This door closes the battery bay at the tail of a toy quadcopter. Users open it with a finger at every battery change, and it must not come off. Datum: hinge axis at the bay floor, x across the bay, y rearward, z up.

- Hinge: 1.5 mm holes, one 1.3 mm deep in the floor, one through a 0.6 mm plate with its underside at z 10.2.
- Battery: 6 g, 18 mm wide, centred on x 10.75, rear end at y −0.55. Foam pushes it rearward.
- Two 1.3 mm leads leave the bay at x 17.2 and 18.6, centred on z 6.25.
- Far jamb: edge at x 23.45, front face at y −1.0. In front of it is free room from x 19.8 to 24.5, narrowing to 22.7 at the front, forward to y −5.9.
- Swing: 100° or more, under the tail's edge at z 9.0. A rib with its face at x −2.2, which reaches back to y 2.9, stops the open door.
- It must hold the battery in a 1 m fall.
- Quantity: 200,000 a year.

The latch flexes at every battery change, so door, hinge pegs and spring are one polypropylene moulding, pulled from the tool along the hinge.

The plate is 1.1 mm thick and thickens to about 1.6 mm near the hinge. It stands 8.8 mm high, but beyond x 15.75 it drops to 5.5 mm so that the leads pass over it. Pegs of 1.3 mm turn freely in the 1.5 mm holes.

The latch is a U-spring of roughly 1.1 mm strip in the room beside the battery. Its outer leg carries a barb that catches the front of the jamb by 0.45 mm, and ends in a finger tab. The barb lies outside the bow, so a push from the battery tightens the hook.

With 0.2 mm of play in its holes the open door sags. A 40° lead-in, 1.4 mm long under the bow, lifts it onto the bay floor as it shuts.

The part in CadQuery (millimetres):

```python
"""Battery door. Origin on the hinge, at the bay's floor; the cell's leads pass over the step beside the latch."""

import math
import cadquery as cq

DRAFT = 0.7
SNAP_ROOM = 0.25  # past the barb
WING_T = 1.05
BAY_FLOOR = -18.6
HOOD_END = 18.5
MOUTH_W = 25.4
HINGE = (-10.75, 18.5, BAY_FLOOR)
HINGE_D = 1.9
HINGE_PEG_D = 1.3
HINGE_PEG_L = 1.3
DOOR_T, DOOR_FOOT, DOOR_H, DOOR_STEP_X = 1.1, 0.1, 8.8, 5
DOOR_SWELL = (0.5, 13)
LATCH_X, LATCH_FRONT, LATCH_R, LATCH_T, TAB_T, LATCH_H, LATCH_TIP = 9.25, 12.6, 1.45, 1.12, 0.95, 5.5, 20.6
LATCH_PLAY = 0.15
BARB = 0.45
BARB_L = 2
RAMP_L, RAMP_ANGLE = 1.4, 40  # the lead-in under the bow lifts the door, which sags by its hinge's play, onto the bay's floor
KEEPER_Y = HOOD_END - WING_T
VIDEO_Z = -8.4


def tan(degrees):
    return math.tan(math.radians(degrees))


def between(x0, x1, y0, y1, z0, z1, draft=DRAFT):
    """A block given by its sides at z0, which narrows toward z1."""
    return (
        cq.Workplane("XY", origin=((x0 + x1) / 2, (y0 + y1) / 2, z0))
        .rect(abs(x1 - x0), abs(y1 - y0))
        .extrude(z1 - z0, taper=draft)
    )


def turned(corners):
    """A profile (radius, z) turned about z."""
    return cq.Workplane("XZ").polyline(corners).close().revolve(360, (0, 0, 0), (0, 1, 0))


def latch_plan(less):
    """The door's latch in the airframe's plan, set in by less: a U beside the cell, whose outer leg has the barb and ends in the finger tab."""
    x, y, back = LATCH_X + LATCH_R, LATCH_FRONT + LATCH_R, HINGE[1] + DOOR_T / 2 - less
    outer, inner = LATCH_R - less, LATCH_R - LATCH_T + less
    leg, catch = MOUTH_W / 2 - LATCH_PLAY - less, KEEPER_Y - SNAP_ROOM - less
    tip, tab, free = leg + LATCH_PLAY + BARB, LATCH_TIP - less, leg - TAB_T + 2 * less
    return (
        cq.Workplane("XY")
        .moveTo(x - outer, y)
        .threePointArc((x, y - outer), (x + outer, y))
        .lineTo(leg - 0.2, catch - BARB_L)
        .lineTo(tip, catch - 0.4)
        .lineTo(tip, catch - 0.15)
        .lineTo(leg, catch)
        .lineTo(leg, tab - 1)
        .lineTo(leg + 0.3, tab - 0.7)
        .lineTo(leg + 0.3, tab)
        .lineTo(free, tab)
        .lineTo(free, catch - 0.6)
        .lineTo(x + inner, y)
        .threePointArc((x, y - inner), (x - inner, y))
        .lineTo(x - inner, back - 0.6)
        .lineTo(x - inner - 0.6, back)
        .lineTo(x - outer, back)
        .close()
    )


def latch_ramp(reach=40):
    """All that lies under the lead-in of the latch's bow, with the door's origin."""
    start = LATCH_FRONT + RAMP_L - HINGE[1]
    return (
        cq.Workplane("YZ")
        .polyline([(start, DOOR_FOOT), (start - reach, DOOR_FOOT + reach * tan(RAMP_ANGLE)), (start - reach, DOOR_FOOT)])
        .close()
        .extrude(reach, both=True)
    )


def door_plan(z):
    """The door's outline at z, with the swell on its outside."""
    less = (z - DOOR_FOOT) * tan(DRAFT)
    half, end = DOOR_T / 2 - less, DOOR_STEP_X - HINGE[0] - less
    corners = [(less, -half), (end, -half), (end, half), (DOOR_SWELL[1], half), (2, half + DOOR_SWELL[0]), (less, half)]
    return cq.Wire.makePolygon([cq.Vector(x, y, z) for x, y in corners], close=True)


foot, shoulder, shift = DOOR_FOOT, VIDEO_Z - BAY_FLOOR - 0.15, (-HINGE[0], -HINGE[1])
r, peg = HINGE_D / 2, HINGE_PEG_D / 2
low, high = 0.1 - HINGE_PEG_L, shoulder + HINGE_PEG_L

latch = cq.Solid.makeLoft(
    [latch_plan((z - foot) * tan(DRAFT)).translate((*shift, z)).val() for z in (foot, LATCH_H)], True
)
panel = cq.Solid.makeLoft([door_plan(z) for z in (foot, DOOR_H)], True)
hinge = turned([(0, low), (peg - 0.25, low), (peg, low + 0.3), (peg, foot), (r, foot), (r - 0.1, shoulder), (peg, shoulder), (peg, high - 0.3), (peg - 0.25, high), (0, high)])

result = (
    cq.Workplane(obj=latch)
    .cut(latch_ramp())
    .union(between(DOOR_SWELL[1] + 1, LATCH_X + 0.2 + shift[0], -DOOR_T / 2, DOOR_T / 2, foot, LATCH_H))
    .union(cq.Workplane(obj=panel))
    .union(hinge)
)
```
